When a cabinet door is latched, this hook swings under a fixed bridge and presses the door onto its seal with 95 N. It turns on a 3 mm pin between cheeks 18.2 mm apart; from that pin, the bridge, 4 mm thick with 22.5 mm between its legs, spans 10 to 17 mm sideways with its underside 1.5 mm nearer the door, while on the other side a lever with a 9.2 mm fork drives the hook through a second 3 mm pin, 15 mm back and 8 mm further out, and a 6.5 mm coil spring pushes outwards 11 mm back, its end 5.5 mm further out than the first pin. Turning 41 degrees towards the door must free it from the bridge and stop its underside on the edge of a sill between the cheeks, 3.5 mm from the first pin towards the bridge and 9 mm nearer the door; both pins are fixed in their neighbours, the latch is washed with mild detergent, and we need 300 a year with no die.

The part is a two-armed lever: a nose for the bridge, a hub on the pin and a tongue for the drive. It is milled from brass and chromed, because a casting die would not pay at 300 a year.

The nose is 18 mm wide, 3 mm thick and reaches 3.5 mm under the bridge. Turned down by 41 degrees, it is about 1 mm clear, and its flat underside, 4.5 mm from the pin's centre, rests on the sill's edge. Above it the back is cut away for the bridge, with a 4.5 mm radius that suits the cutter and thickens the root. At the weakest section 95 N acts some 4.8 mm away: 95 x 4.8 / 30 mm³ = 15 MPa, which brass bears easily.

The tongue narrows to 9 mm to enter the lever's fork. A 7 mm seat, 1.5 mm deep, in its underside keeps the spring from slipping off.

Both pin holes are 3.07 mm, so the pawl turns freely on pins that are fixed elsewhere.

The model, in CadQuery:

```python
"""Latch pawl. x runs towards the bridge, y out from the door's face at y = 0; the first pin is at (1, 10)."""

import cadquery as cq

LATCH_TOP = 22
RUN_HOLE = 3.07
PAWL_PIN, KNUCKLE_PIN = (1, 10), (-14, 18)
KNUCKLE_R = LATCH_TOP - KNUCKLE_PIN[1]
CUTTER_R = 4.5
PAWL_BACK = [(5.5, 8.5), (4, 16), (-3, LATCH_TOP)]
LEVER_W = 18
TONGUE_W = 9
PAWL_SHOULDER = -9.5
NOSE_X = 14.5
NOSE_TOP = PAWL_BACK[0][1]
PAWL_HUB = 4.5
SPRING_X, SPRING_FOOT, SPRING_L, SPRING_SEAT = -10, 1, 14.5, 7  # under the pawl's tongue; it holds the lever open or shut


def outline(*corners):
    """A polygon, counter-clockwise; a corner's third number is its radius."""
    points = [c[:2] for c in corners]
    s = cq.Sketch().polygon(points + points[:1])
    for x, y, radius in (c for c in corners if len(c) == 3):
        s = s.reset().vertices(cq.selectors.NearestToPointSelector((x, y, 0))).fillet(radius)
    return s.reset()


def pawl_profile():
    """Tongue, hub, sloping back, and the nose that swings in under the catch's bridge and draws the door in by up to 7."""
    end, under, eye = KNUCKLE_PIN[0] - KNUCKLE_R, KNUCKLE_PIN[1] - KNUCKLE_R, KNUCKLE_R - 0.1
    back, belly = PAWL_PIN[0] - PAWL_HUB, PAWL_PIN[1] - PAWL_HUB
    return outline((end, LATCH_TOP, eye), (end, under, eye), (back, under, CUTTER_R), (back, belly, eye),
                   (NOSE_X, belly, 1), (NOSE_X, NOSE_TOP, 0.5), *[(*corner, CUTTER_R) for corner in PAWL_BACK])


tongue = cq.Workplane("XY").placeSketch(pawl_profile()).extrude(TONGUE_W / 2, both=True)
spring_seat = (
    cq.Workplane("XZ", origin=(SPRING_X, SPRING_FOOT, 0))
    .circle(SPRING_SEAT / 2)
    .extrude(-SPRING_L)
)
pins = (
    cq.Workplane("XY")
    .pushPoints([PAWL_PIN, KNUCKLE_PIN])
    .circle(RUN_HOLE / 2)
    .extrude(LEVER_W, both=True)
)

result = (
    cq.Workplane("XY")
    .placeSketch(pawl_profile())
    .extrude(LEVER_W / 2, both=True)
    .copyWorkplane(cq.Workplane("YZ", origin=(PAWL_SHOULDER, 0, 0)))
    .split(keepTop=True)
    .union(tongue)
    .cut(spring_seat)
    .cut(pins)
)
```
